The rubber seal at the mouth of our gas spring needs something stiff in its heel. Gas at up to 61 bar presses the heel against the rod guide, and soft rubber would creep into the gap round the rod.

Zero is the guide's face, on which the heel lies. The heel is 2 mm thick, 12.8 mm outside and 6.2 mm inside; the seal's lips begin above it. The rod is 6 mm and the guide's bore 6.12 mm. The part goes into the seal's mould before the rubber, in a cavity 12.8 mm wide, and has to centre itself there. It must never touch the rod, and the rubber must bond to it. We need 100,000 a year, at the lowest price.

A flat ring is enough, and at this price it is stamped from DC01 sheet, tumbled to remove the burr, phosphated, and coated with a bonding agent for NBR. The phosphate only gives that coat its hold; without the agent the rubber wouldn't bond.

The outside is 12.8 mm, the same as the cavity, so the mould's wall centres the ring with no pins. The bore is 7.8 mm. That leaves 0.8 mm of rubber between steel and the heel's inner edge, and keeps the steel 0.9 mm from the rod. The web is 2.5 mm wide, about three thicknesses, which blanks cleanly.

At 0.8 mm thick the ring takes less than half of the heel. It lies on the guide's face, where the gap is, and 1.2 mm of rubber remains above it for the lips to flex from.

The part in CadQuery (millimetres):

```python
"""Seal insert. Stiffens the seal's heel."""

import cadquery as cq

TUBE_D = 15
WALL = 1
BORE = TUBE_D - 2 * WALL
HEEL_GAP = 0.1
INSERT_D, INSERT_BORE, INSERT_T = BORE - 2 * HEEL_GAP, 7.8, 0.8  # as wide as the heel, so the mould's wall centres it

result = (
    cq.Workplane("XY")
    .circle(INSERT_D / 2)
    .circle(INSERT_BORE / 2)
    .extrude(INSERT_T)
)
```
